This flap is the roof over the breaker bay of a switchgear panel. It lets warm air out every day. If an arc burns in the bay, it must open below 10 kPa and send the gas to the rear, away from the operator in front.

Datum: roof plane z 0, middle of the panel x 0, y back from the panel's front.
- Space for it: x ±400, between the instrument box at y 380 and the next flap at y 702.5; free above.
- It lies on side flanges with M6 threads at x ±376, y 400, and on a rear flange with an M4 thread at x 0, y 680. The M4 takes a nylon screw that breaks at about 615 N.
- Two 12 mm shutter rods end flush with the roof at x ±300, y 681, and must not climb out.
- No 1 mm wire may enter.
- Three a lineup, 600 a year.

The flap is a flat 2 mm sheet, so it can fold up along its front screws like a hinge. The gas load acts about 120 mm behind that line and the nylon screw 280 mm behind it. On the 0.201 m² between the flanges, 615 N gives way at 615 × 280 / (120 × 201,000) = 0.0071 MPa, or 7.1 kPa, below the limit.

Twelve louvres of 100 × 14 mm are punched upwards for the warm air. They rise 2.9 mm from a 2 mm sheet, so their mouths are 0.9 mm high and stop a 1 mm wire. The mouths face the rear.

Galvanised steel needs no paint on a roof that nobody sees. The sheet covers the ends of the shutter rods and keeps them in. Gaps of 0.5 mm at the front and sides let neighbouring flaps move freely.

The model, in FreeCAD:

```python
"""Breaker flap."""

import FreeCAD as App
import Part
from FreeCAD import Vector

FRAME_T = 2.5
COVER_T = 2
LOUVRE = (100, 14, 2.9)  # its mouth is 0.9 high, so that no 1 mm wire enters
WIDTH = 800
HALF = WIDTH / 2
LV_DEPTH = 380
WALL_Y = 700  # contact wall
WALL_BACK = WALL_Y + FRAME_T
SHEAR_D = 4  # the nylon screw
EYE_X = 376
FLAP_HINGE, FLAP_GAP, SHEAR_Y = 20, 0.5, 680


def prism(points, way):
    """Extrudes a polygon along a vector."""
    return Part.Face(Part.makePolygon([*points, points[0]])).extrude(way)


def louvre():
    length, width, height = LOUVRE
    hood = prism(
        [Vector(-length / 2, -width / 2, 0), Vector(-length / 2, width / 2, 0), Vector(-length / 2, width / 2, height)],
        Vector(length, 0, 0),
    )
    ends = prism(
        [Vector(-length / 2, -width / 2, 0), Vector(length / 2, -width / 2, 0), Vector(0, -width / 2, length / 2)],
        Vector(0, width, 0),
    )
    return hood.common(ends)


rows = 3

front, rear = LV_DEPTH, WALL_BACK
vents = [(x, (front + rear) // 2 + 45 * (k - (rows - 1) / 2)) for x in (-225, -75, 75, 225) for k in range(rows)]

flap = Part.makeBox(WIDTH - 2 * FLAP_GAP, rear - front - FLAP_GAP, COVER_T, Vector(FLAP_GAP - HALF, front + FLAP_GAP, 0))
holes = [Part.makeCylinder((SHEAR_D + 0.5) / 2, COVER_T, Vector(0, SHEAR_Y, 0))]
holes += [Part.makeCylinder(7 / 2, COVER_T, Vector(side * EYE_X, front + FLAP_HINGE, 0)) for side in (-1, 1)]

# The hollow behind each louvre is the same shape, one thickness lower.
form = louvre()
hoods = [form.translated(Vector(x, y, COVER_T)) for x, y in vents]
hollows = [form.translated(Vector(x, y, 0)) for x, y in vents]

result = flap.fuse(hoods).cut(holes + hollows).removeSplitter()
Part.show(result)
```
